In a small winch each pull cord is wound on a drum of its own, which must slip on its shaft when the cord is overloaded. Please design that drum.

It turns loosely on a 5 mm steel shaft. Friction washers, 11 mm outside and 5.1 mm inside, press on its two ends with 46 N and pass 0.13 N m before they slip. At that torque the cord should get 27 N. The cord is 0.6 mm thick, and at least 75 mm of it must be stored at a constant winding radius. Its end is a knot, 1.4 mm across and 1.8 mm long, which must not disturb the turns or touch the shaft.

The drum may take up 3 mm of the shaft's length, and the surrounding guard has a bore of 11.4 mm. Speed is up to 55 rpm. Four go into each product, so we need 800 a year.

Torque and pull fix the winding radius: 0.13 N m / 27 N = 4.8 mm to the cord's middle, so the core is 9 mm across.

A constant radius means a single layer. Three turns of 0.6 mm fill a 1.8 mm groove and hold 3 x 30.2 = 90 mm. The need is 2.5 turns, so half a turn is left for the steps from one turn to the next. If the cord came out in the middle of the groove, only two turns, 60 mm, would lie side by side before it must cross itself, 15 mm short of the need. So its hole is 0.8 mm wide and lies 0.45 mm along the axis from the middle, to come out beside a flange, which the drill clears by 0.05 mm; the knot's seat stays in the middle. Flanges of 11 mm, each 0.5 mm thick, bring the length to 2.8 mm. They match the washers and leave 0.2 mm to the guard, less than half a cord, so no turn climbs out.

Brass turns cleanly at this size and runs well on steel when the drum slips. The bore is reamed to 5.05 mm.

The cord enters a 0.8 mm hole that crosses the core beside the bore, 3.55 mm off the axis. A 1.5 mm counterbore takes the whole knot. A 1.6 mm one, 3.45 mm off the axis and ending 1.3 mm short of the middle, would leave about 0.4 mm of brass to the bore, but it is too shallow: the knot's outer edge would stand 5.2 mm off the axis, 0.7 mm above the core, and the turns that ride over it would reach 5.8 mm and rub on the guard at 5.7 mm. So the counterbore ends 0.5 mm beyond the middle. That puts the knot's outer edge 4.44 mm off the axis, just below the core, and leaves about 0.3 mm of brass to the bore, but only 0.2 mm under the turns. Whether this skin bears them, and how they lie over the counterbore's mouth, is still to be tested. Tumbling takes off the edges that would cut the cord.

The part in OpenSCAD (millimetres):

```openscad
// Drum. The cord passes through the core beside the bore, and is knotted behind it.

$fn = 96;

// three turns are 90 mm of cord
core_d = 9;
flange_d = 11;
flange_t = 0.5;
groove = 1.8;
drum_bore = 5.05;

knot_hole = 0.8;
knot_out = 3.55;
knot_seat = [1.5, -0.5];  // seat: diameter, and its floor from the hole's middle (below 0 it lies beyond)
hole_aside = 0.45;  // from the groove's middle, so the cord comes out beside a flange

drum_l = groove + 2 * flange_t;

module rod(d, z0, z1) {
    translate([0, 0, z0])
        cylinder(d = d, h = z1 - z0);
}

// a frame whose Z runs along X, across the drum
module knot_way() {
    translate([0, knot_out, 0])
        rotate([90, 0, 90])
            children();
}

half = [
    [drum_bore / 2, drum_l / 2],
    [flange_d / 2, drum_l / 2],
    [flange_d / 2, groove / 2],
    [core_d / 2, groove / 2]
];

module drum() {
    difference() {
        rotate_extrude()
            polygon(concat(half, [for (i = [len(half) - 1 : -1 : 0]) [half[i][0], -half[i][1]]]));

        translate([0, 0, hole_aside])
            knot_way()
                rod(knot_hole, -flange_d, flange_d);

        knot_way()
            rod(knot_seat[0], knot_seat[1], flange_d);
    }
}

drum();
```
